Each culture dish in a microscope incubator is held down by two spring fingers, and this part carries them above the dish while leaving the light path open over its 35 mm width. From the dish's axis, it is borne by two upright M2.5 x 0.45 posts at 23 mm radius, opposite each other, which are turned in it to set its height; the fingers are fixed on top by M1.6 x 2.5 screws at 21.5 mm radius, 19° clockwise from each post, and push up with 0.6 N each. The fingers' seat is 2.7 mm above the dish's lid, the air is humid and warm, and 600 are needed a year.

The posts need thread length, but there are only 2.7 mm above the dish's lid. The ring is therefore 1.5 mm thick, with 1 mm more below at the two ears. That gives 2.5 mm of thread, over five turns, and leaves 0.2 mm to the lid.

The bore is 39 mm, wider than the dish, so the ring casts no shadow on it. The band is 42 mm outside and 1.5 mm wide. Straight flanks run from it to ears that end 25.5 mm from the axis, leaving 1.25 mm outside the post's thread. The finger screws sit in the thick part too, with 1.2 mm of metal on either side.

It is cut from 6061 sheet held on tape, underside up, so the raised ears and the outline come in one set-up. The threads are drilled and tapped in a jig, and the ring is black anodised.

The part in CadQuery (millimetres):

```python
"""Lock ring."""

from math import cos, radians, sin
import cadquery as cq

M16 = 1.6
LOCK_T = 1.5
BOSS_X, BOSS_H = 17, 1  # thickens the ears for their threads
LOCK_D, LOCK_BORE, EAR_X, EAR_ANGLE, EAR_R = 42, 39, 25.5, 47, 3
POST_R = 23
POST_M = 2.5
FINGER_R = 21.5
FINGER_ANGLE = -19

slant = radians(EAR_ANGLE)
ear, side = (LOCK_D / 2 - EAR_X * cos(slant)) / sin(slant), LOCK_D / 2 / sin(slant)
ring = (
    cq.Workplane("XY", origin=(0, 0, -BOSS_H))
    .polyline([(EAR_X, ear), (0, side), (-EAR_X, ear), (-EAR_X, -ear), (0, -side), (EAR_X, -ear)])
    .close()
    .extrude(BOSS_H + LOCK_T)
    .edges("|Z and (>Y or <Y)")
    .fillet(LOCK_D / 2)
    .edges("|Z and (>X or <X)")
    .fillet(EAR_R)
)
between_bosses = cq.Workplane("XY", origin=(0, 0, -BOSS_H)).rect(2 * BOSS_X, 2 * LOCK_D).extrude(BOSS_H)

result = (
    ring.cut(between_bosses)
    .faces(">Z")
    .workplane(origin=(0, 0, 0))
    .hole(LOCK_BORE)
    .polarArray(POST_R, 0, 360, 2)
    .hole(POST_M)
    .polarArray(FINGER_R, FINGER_ANGLE, 360, 2)
    .hole(M16)
)
```
